We need the piece that ties a contactor's armature to its contact carrier. Sizes in mm. Datum: centre of the carrier's top face, x along it, heights outward.

- Carrier: 74×12, with 2.6 holes at x ±28.5. Three sprung contact bridges press your underside, 3.2 N each.
- Armature: 20 thick, back at height 22.5, held by a 3×26 cross pin at 26.5.
- Return springs: 8 outside, 6.8 inside, at x ±28.5. They are 18.5 long at rest, under seats at 22.
- A 3×8 switch plunger rests at x −35, level with the springs.

All this moves 5.5 outward in a slot 12.5 wide. The slot cuts the walls between poles, so block the arcs there: rebates 3.1×22.1 at x ±11.3 are free, up through a shield whose top is at 17. Between the rebates the shield's opening is 5.4 wide; beyond them it is 12.4 wide, out to x ±14.4. Above, a deck opening is 29×12 and the coil starts at 37.

Closed, the springs pull back with 25 N. 4,000 a year.

The yoke carries 25 N and takes a blow each time the magnet closes. I chose injection-moulded PBT-GF30 V0, because tall, thin cheeks in a brittle thermoset could crack. Its wear beside the arcs is still to be tested.

A 3.5 mm plate closes the carrier and puts the return springs at their 18.5 mm length. Its two 3.2 mm holes take screws whose heads sit inside those springs.

Two cheeks, 3.5 mm thick at the root, straddle the armature. They are drilled in line after moulding, so the pin runs square. The pin bears on about 2.5 mm of each: 25 / (2 × 3 × 2.5) = 1.7 MPa. Between them a rib meets the armature's back. When the armature stops dead, the rib takes the carrier's momentum and spares the pin.

The cheeks end at 31 mm, which leaves 0.5 mm under the coil when closed.

Fins 2 mm thick and 21 mm wide reach about 4 mm past each side of the slot, so an arc has no straight way to the next pole.

The model, in build123d:

```python
"""Yoke. The brief's datum, the carrier's top face, is at z = 22 here."""

from build123d import *

CUT = Mode.SUBTRACT
CENTRE = [(0, 0)]
DRAFT, GUIDE_DRAFT = 1, 0.5
BASE_TOP = 38
SEAT_Z = 28
TIP_T = 1
CONTACT_GAP = 4
CARRIER_L = 74
CARRIER_W = 12
CARRIER_TOP = SEAT_Z - 2 * TIP_T - CONTACT_GAP
YOKE_TOP = CARRIER_TOP + 3.5
FIN_X, FIN_T, FIN_W, SHIELD_T = 11.3, 2, 21, 1  # fins overlap the walls between the poles; a shield roofs the arc chambers
FINS = [(-FIN_X, 0), (FIN_X, 0)]
RETURNS = [(-28.5, 0), (28.5, 0)]
STACK = 20
CORE_BACK = 8
CHEEK_X, CHEEK_T = 12, 3.5
ARMATURE_Z = 44.5
CROSS_PIN_Z = ARMATURE_Z + CORE_BACK / 2


def drafted(sketch, z0, z1, at=CENTRE, draft=DRAFT, mode=Mode.ADD):
    """Extrudes a sketch from z0 to z1, narrowing by the draft, at each place."""
    solid = Solid.extrude(sketch.face(), (0, 0, z1 - z0))
    if draft:
        sides = solid.faces().sort_by(Axis.Z)[1:-1]
        solid = solid.draft(sides, Plane.XY if z1 > z0 else Plane.YX, draft)
    with Locations(*at):
        add(Pos(0, 0, z0) * solid, mode=mode)


def slab(w, h, z0, z1, at=CENTRE, r=0, draft=DRAFT, mode=Mode.ADD):
    with BuildSketch() as plan:
        RectangleRounded(w, h, r) if r else Rectangle(w, h)
    drafted(plan.sketch, z0, z1, at, draft, mode)


def post(d, z0, z1, at=CENTRE, draft=DRAFT, mode=Mode.ADD):
    with BuildSketch() as plan:
        Circle(d / 2)
    drafted(plan.sketch, z0, z1, at, draft, mode)


def bore(d, z0, z1, at=CENTRE, draft=0):
    post(d, z0, z1, at, draft, CUT)


drilled = True

with BuildPart() as part:
    slab(CARRIER_L, CARRIER_W, CARRIER_TOP, YOKE_TOP, r=1)
    slab(CHEEK_T, 11, YOKE_TOP, CROSS_PIN_Z + 4.5, [(-CHEEK_X, 0), (CHEEK_X, 0)], draft=GUIDE_DRAFT)
    slab(FIN_T, FIN_W, CARRIER_TOP, BASE_TOP + SHIELD_T + 2, FINS, draft=GUIDE_DRAFT)
    slab(STACK + 2, 4, YOKE_TOP, ARMATURE_Z, draft=GUIDE_DRAFT)
    bore(3.2, CARRIER_TOP, YOKE_TOP, RETURNS)
    if drilled:
        with Locations((0, 0, CROSS_PIN_Z)):
            Cylinder(1.5, 2 * STACK, rotation=(0, 90, 0), mode=CUT)

result = part.part
```
